The terminals of a 25.6 V battery need a cover, so that nobody drops a tool across them. The datum is the middle of the top of a steel strap, 60 wide (x), that crosses the battery; the cover rests on it.

- The battery is 138 (x) by 229 (y); its top lies 12 below the datum.
- The terminal posts, at x −50 and y ±92, end 4 below it.
- Leads run from them over both ends of the battery and down, out to y ±136.
- A handle stands on the cover and is screwed through it into the strap, with M6 screws at y ±61.
- Above, 28 mm are free.

Warm air must get out. The material must insulate and not feed a fire. 80 a year, so keep the tool cheap.

Eighty a year can't carry an injection mould. A sheet of flame-retardant ABS, vacuum formed over a raised tool, insulates and needs only one simple form.

The cover is an open box, 148 by 290 inside at its rim and 31 deep. Over the battery's 138 that leaves 5 a side. Lengthwise it leaves 9 beyond the leads at ±136. The rim ends 19 below the battery's top edge, so a tool can't slip in sideways.

The process sets the rest. The walls lean by 4 degrees, so that the part comes off the tool. The corners have 10 in plan and 4 at the top edge, which keeps the sheet from thinning too far there. The wall is drawn as 2.2 all over; the formed sheet comes out thinner down the sides than on top, which still insulates at 25.6 V.

Four 7 mm holes are drilled after trimming: two at y ±61 for the handle's screws, which also hold the cover, and two at x ±45 as vents.

The part in OpenSCAD (millimetres):

```openscad
// Battery lid. Covers both posts and their leads.

$fn = 96;

SIDES = [-1, 1];
HANDLE_PITCH = 122;
LID_SIZE = [148, 290, 31];  // inside
LID_T = 2.2;
LID_R = [10, 4];  // inside; radii in plan and at the top
LID_DRAFT = 4;
LID_HOLES = [
    for (side = SIDES) [0, side * HANDLE_PITCH / 2],  // handle screws
    for (side = SIDES) [side * 45, 0]  // vents
];
LID_HOLE_D = 7;
eps = 0.01;


module drill(holes) {
    for (at = holes)
        translate([at[0], at[1], -eps])
            cylinder(d = LID_HOLE_D, h = LID_T + 2 * eps);
}


// A corner of the lid: drafted side, rounded into the flat top.
module corner(r, low, high, top_r) {
    arc_z = high - top_r;
    arc_x = r - (arc_z - low) * tan(LID_DRAFT) - top_r / cos(LID_DRAFT);
    steps = 24;
    rotate_extrude()
        polygon([
            [0, low],
            [r, low],
            for (i = [0 : steps])
                let (a = LID_DRAFT + (90 - LID_DRAFT) * i / steps)
                    [arc_x + top_r * cos(a), arc_z + top_r * sin(a)],
            [0, high]
        ]);
}


// The lid's inside, grown by a wall and lengthened by what is trimmed off; the origin lies on the strap.
module lid_form(wall, trim = 0) {
    grown = wall + trim * tan(LID_DRAFT);
    hull()
        for (x = SIDES, y = SIDES)
            translate([x * (LID_SIZE[0] / 2 - LID_R[0]), y * (LID_SIZE[1] / 2 - LID_R[0]), 0])
                corner(LID_R[0] + grown, -LID_SIZE[2] - trim, wall, LID_R[1] + wall);
}


module lid() {
    difference() {
        lid_form(LID_T);
        lid_form(0, trim = eps);
        drill(LID_HOLES);
    }
}

lid();
```
